Spare mains cord and its plug need a place at the bottom of a rolling test cart, where they can't trail on a cleanroom floor.

- The tray fits in the cart's floor frame. Clear opening: 520 mm between the side rails, 550 mm between the cross rails.
- The rails are 40 mm wide and 40 mm high. Nothing may hang below them or stick out past their outer faces.
- The tray must lift out without tools.
- It holds a coil of 8 mm cord, about 200 mm across, in an adhesive holder with a flat base of 54 x 14 mm. The cord's top lies 10 mm above the tray's floor.
- The cart carries a heavy box high up and must not tip at 10 degrees. Weight at this level helps: the tray may weigh up to 8 kg.
- 300 a year.

The load is only a cord, but the cart needs weight near the floor. I therefore make the tray of 3 mm DC01 steel, which comes to about 7.4 kg; 1.2 mm sheet would give about 3. It is laser cut, folded and powder coated, with no tooling to pay for at 300 a year.

The pan is 514 x 544 mm, which leaves 3 mm to the rails on every side. It hangs on four tabs, 88 mm wide, that lie on the side rails. The rails around it stop it from sliding more than those 3 mm, so it needs no screws and lifts off by hand. The tabs end 3 mm short of the rails' outer faces and stay within them even when the tray has shifted.

The pan's underside is 25 mm below the rails' top, well inside their 40 mm. Its walls rise 18.5 mm above the floor and keep the coil in. They stop short of the corners, so nothing is welded. The floor has 240 holes of 8 mm, and each tab a slot of 52 x 6 mm.

The part in CadQuery (millimetres):

```python
"""Lower tray."""

import cadquery as cq

PROFILE = 40
CART_W = 600
HALF = PROFILE / 2
POST_X = CART_W / 2 - HALF
TRAY_D = 544
LOWER_TRAY_T = 3
LOWER_TRAY_W, LOWER_TRAY_H = 514, 25
LOWER_HOLE, LOWER_PITCH, LOWER_GRID = 8, 30, (15, 16)
TAB_W, TAB_Y, TAB_END, TAB_R, TAB_SLOT = 88, 178, 297, 6, (52, 6)


def trough(plane, width, height, t, half_length):
    """A sheet folded up on two sides, bent with an inside radius of one thickness."""
    return (
        cq.Workplane(plane)
        .moveTo(-width / 2, height)
        .vLineTo(2 * t)
        .tangentArcPoint((2 * t, -2 * t))
        .hLineTo(width / 2 - 2 * t)
        .tangentArcPoint((2 * t, 2 * t))
        .vLineTo(height)
        .hLine(-t)
        .vLineTo(2 * t)
        .tangentArcPoint((-t, -t))
        .hLineTo(-width / 2 + 2 * t)
        .tangentArcPoint((-t, t))
        .vLineTo(height)
        .close()
        .extrude(half_length, both=True)
    )


edge, top, t = LOWER_TRAY_W / 2, LOWER_TRAY_H, LOWER_TRAY_T
rim = top - t - 0.5
tray = trough("XZ", LOWER_TRAY_W, rim, t, TRAY_D / 2 - 2 * t).union(
    trough("YZ", TRAY_D, rim, t, edge - 2 * t)
)

# tabs that lie on the side rails
tabs = (
    cq.Workplane("XZ", origin=(0, TAB_Y, 0))
    .moveTo(edge - t, rim / 2)
    .vLineTo(top - t)
    .tangentArcPoint((2 * t, 2 * t))
    .hLineTo(TAB_END)
    .vLine(-t)
    .hLineTo(edge + t)
    .tangentArcPoint((-t, -t))
    .vLineTo(rim / 2)
    .close()
    .extrude(TAB_W / 2, both=True)
    .edges("|Z")
    .edges(">X")
    .fillet(TAB_R)
)
tabs = tabs.union(tabs.mirror("XZ"))
tabs = tabs.union(tabs.mirror("YZ"))

holes = (
    cq.Workplane("XY")
    .rarray(LOWER_PITCH, LOWER_PITCH, *LOWER_GRID)
    .circle(LOWER_HOLE / 2)
    .extrude(top + t)
)
slots = (
    cq.Workplane("XY")
    .rarray(2 * POST_X, 2 * TAB_Y, 2, 2)
    .slot2D(*TAB_SLOT, angle=90)
    .extrude(top + t)
)

result = tray.union(tabs).cut(holes).cut(slots)
```
